Inside an exoskeleton's thigh a rod slides to set the leg's length. One pattern should serve left and right; 200 a year.

Datum: the rod's top end, which stands on a bronze disc.

- Top: two bushes of 16 mm bore within the first 34 mm. The rod twists 20° each way round a fixed 4 mm pin, which crosses it fore and aft, 18.5 down.
- Housing: bore 16.2; its mouth sits 35 to 105 down, in steps of 10, and must always hold 60 of rod. A 4.5 mm lock pin, its nose tapered to 4.2, enters from the rear 15 below the mouth, slanting 12.3° downward as it goes in.
- A slot in the housing's inner side guides the head of an M3 screw between 52 and 122 below the mouth, to stop the rod from turning or pulling out.

Load: 345 N along the rod and 52 N m sideways at the lower bush. A misstep doubles both. Expect grit and water.

Sideways bending sets the wall. In 16 × 2.5 mm tube the section modulus is 0.312 cm³, so 52 N m gives 167 MPa and a misstep 333. 7075-T6 takes that; a 1 mm wall would see about 620 and yield.

The length follows from the longest setting: 105 to the mouth plus 60 of overlap is 165. The tube is sawn, drilled and anodised. Its top 36 mm are turned to 15.96, to run in the bushes.

Eight lock holes, 4.5 wide and 10 apart, lie 50 to 120 down. They are in the rear wall, near the neutral line of the sideways bending, and slant 12.3 degrees to match the pin.

The cross pin swings in a slot 9.0 × 4.4 cut through front and rear; its ends limit the twist to 20 degrees. The hole for the M3 guide screw is 8 from the lower end and goes through both walls, so either side can face inward and one rod fits both legs.

The model, in CadQuery:

```python
"""Thigh rod. z runs up from its lower end, 165 below the brief's datum; the rear is at +y."""

import math
import cadquery as cq

HIP_Z = 950
TWIST = 20
THIGH_TRAVEL = (-30, 40)
RUN = 0.04
CHAMFER = 0.5
PIN_D = 4
HEAD_L = 64
SWIVEL_DEPTH = 34
SWIVEL_PIN_Z = -49.5
DISC_T = 1
ROD_D = 16
ROD_WALL = 2.5
ROD_OVERLAP = 60
THIGH_MOUTH = 854
LOCK_AT = 15
LOCK_PITCH = 10
LOCK_HOLE = 4.5
GUIDE_FROM_END = 8
LEVER_AT = 55
LEVER_Y = 15.5
THIGH_ROD_TOP, THIGH_ROD_END = HIP_Z - HEAD_L + SWIVEL_DEPTH - DISC_T, THIGH_MOUTH - ROD_OVERLAP - THIGH_TRAVEL[1]
JOURNAL_L = SWIVEL_DEPTH + 2


def ring(outer, bore, length):
    return cq.Workplane("XY").circle(outer / 2).circle(bore / 2).extrude(length)


def turned(*profile):
    """A round piece from its half section (radius, z)."""
    return cq.Workplane("XZ").polyline(profile).close().revolve(360, (0, 0, 0), (0, 1, 0))


THIGH_ROD_L = THIGH_ROD_TOP - THIGH_ROD_END
LOCK_Y = (ROD_D - ROD_WALL) / 2
LOCK_WAY = cq.Vector(0, LOCK_AT - LEVER_AT, LOCK_Y - LEVER_Y).normalized()
TWIST_Z = HIP_Z + SWIVEL_PIN_Z - THIGH_ROD_END
TWIST_SLOT = ((ROD_D - RUN) * math.sin(math.radians(TWIST) + math.asin(PIN_D / (ROD_D - RUN))), PIN_D + 0.4)


def lock_holes(travel):
    return [
        cq.Plane(cq.Vector(0, LOCK_Y, ROD_OVERLAP - LOCK_AT + step) - LOCK_WAY * ROD_WALL, (1, 0, 0), LOCK_WAY)
        for step in range(0, travel[1] - travel[0] + 1, LOCK_PITCH)
    ]


def rod(length, travel):
    r = ROD_D / 2
    tube = turned((r - ROD_WALL, 0), (r - CHAMFER, 0), (r, CHAMFER), (r, length - CHAMFER), (r - CHAMFER, length), (r - ROD_WALL, length))
    for plane in lock_holes(travel):
        tube = tube.cut(cq.Workplane(plane).circle(LOCK_HOLE / 2).extrude(r))
    # tapped through, so that one rod serves both legs
    guide = cq.Workplane("YZ", origin=(0, 0, GUIDE_FROM_END)).circle(3 / 2).extrude(ROD_D, both=True)
    return tube.cut(guide)


tube = rod(THIGH_ROD_L, THIGH_TRAVEL)
tube = tube.cut(ring(ROD_D + 2, ROD_D - RUN, JOURNAL_L).translate((0, 0, THIGH_ROD_L - JOURNAL_L)))

# the cross pin swings in this slot
twist_slot = cq.Workplane("XZ", origin=(0, 0, TWIST_Z)).slot2D(*TWIST_SLOT).extrude(ROD_D, both=True)

result = tube.cut(twist_slot)
```
